To lock a drone's folding arm open, a ring is screwed along the arm by hand until it wedges a half-shell tongue against the arm's sleeve. From the joint, the tongue's outside tapers from 57.3 mm at 50 mm to 54.4 mm at its tip, 62 mm out. The sleeve has an M48x2 thread from 72 to 104 mm, the last 1.5 mm of it bevelled away, and just before it a 45 mm groove, centred at 69.5 mm, which holds a greased 3.5 mm O-ring that should stop the ring from shaking loose. The ring must come clear of the tongue without leaving the thread. It is used outdoors in spray; 1,800 are needed each year.

Wedge, brake and nut all share one axis, so I turn the ring from 6061 tube and cut cone and thread in one chucking. It is then anodised against the spray.

The cone matches the tongue's taper but is 16 mm long where the tongue's is 12. The spare 4 mm take up play and wear. Behind it the bore is 51.3 mm, which leaves 3.15 mm over the groove and squeezes the O-ring by 0.35 mm. A 2 mm lead-in eases the ring over the cord.

The thread is 14 mm long. Seven turns move the collar 14 mm, past the 12 mm overlap with the tongue, and its thread then ends level with the sleeve, still engaged over 12.5 mm. Outside it is 61 mm across over 26 mm for the hand, and tapers to 53 mm at the tail, where only the thread needs metal. The mouth is the thinnest place, with 1.9 mm of wall.

A wet hand can slip on a smooth grip before the wedge is tight, so I cut a straight knurl of 1 mm pitch into it, 0.4 mm deep. At 0.5 mm its 90° grooves would meet in sharp edges; now 0.2 mm of each crest stays flat, which is kinder to the hand and to the anodising. The knurl starts 10 mm behind the mouth, where at least 2.6 mm of wall stays under it; at the mouth itself it would leave only 1.5 mm. At the other end it runs out on the taper, over which the cutting wheel comes in.

The part in CadQuery (millimetres):

```python
"""Collar. Its cone wedges the socket's tongue against the sleeve; z runs outward along the arm from the collar's mouth, which is 50 mm from the joint when locked."""

import math
import cadquery as cq


def tan(angle):
    return math.tan(math.radians(angle))


BARREL_R = 29.5
CAST_DRAFT = 1
TONGUE_L = 62
TONGUE_TAPER = 12
TONGUE_TIP = 27.2
TONGUE_KNEE = BARREL_R - (TONGUE_L - TONGUE_TAPER) * tan(CAST_DRAFT)
COLLAR_THREAD = 48
RELIEF_D = 45
COLLAR_D, COLLAR_L, COLLAR_GRIP, COLLAR_NUT, COLLAR_TAIL = 61, 40, 26, 14, 53
COLLAR_CONE, COLLAR_LEAD = 16, 2  # its cone is longer than the tongue's, to take up play and wear; a lead-in for the O-ring follows
BRAKE_GAP = 3.15
KNURL_START, KNURL_DEPTH, KNURLS = 10, 0.4, 192  # grooves 1 mm apart for a wet hand; they start behind the thin mouth

COLLAR_CLEAR = RELIEF_D / 2 + BRAKE_GAP
COLLAR_OUTSIDE = [(COLLAR_D / 2 - 0.5, 0), (COLLAR_D / 2, 0.5), (COLLAR_D / 2, COLLAR_GRIP), (COLLAR_TAIL / 2, COLLAR_L)]
COLLAR_INSIDE = [(TONGUE_KNEE, 0), (TONGUE_KNEE - COLLAR_CONE * (TONGUE_KNEE - TONGUE_TIP) / TONGUE_TAPER, COLLAR_CONE), (COLLAR_CLEAR, COLLAR_CONE + COLLAR_LEAD),
                 (COLLAR_CLEAR, COLLAR_L - COLLAR_NUT - 2), (COLLAR_THREAD / 2, COLLAR_L - COLLAR_NUT), (COLLAR_THREAD / 2, COLLAR_L)]

collar = (
    cq.Workplane("XZ")
    .polyline(COLLAR_OUTSIDE + COLLAR_INSIDE[::-1])
    .close()
    .revolve(360, (0, 0, 0), (0, 1, 0))
)

# the knurl's 90 degree grooves run out on the taper
reach = KNURL_DEPTH + 0.05
groove = (
    cq.Workplane("XY")
    .polyline([(0, 0), (reach, -reach), (reach, reach)])
    .close()
    .extrude(COLLAR_L - KNURL_START)
    .val()
)
knurl = (
    cq.Workplane("XY", origin=(0, 0, KNURL_START))
    .polarArray(COLLAR_D / 2 - KNURL_DEPTH, 0, 360, KNURLS)
    .eachpoint(lambda loc: groove.moved(loc), useLocalCoordinates=True)
)

result = collar.cut(knurl)
```
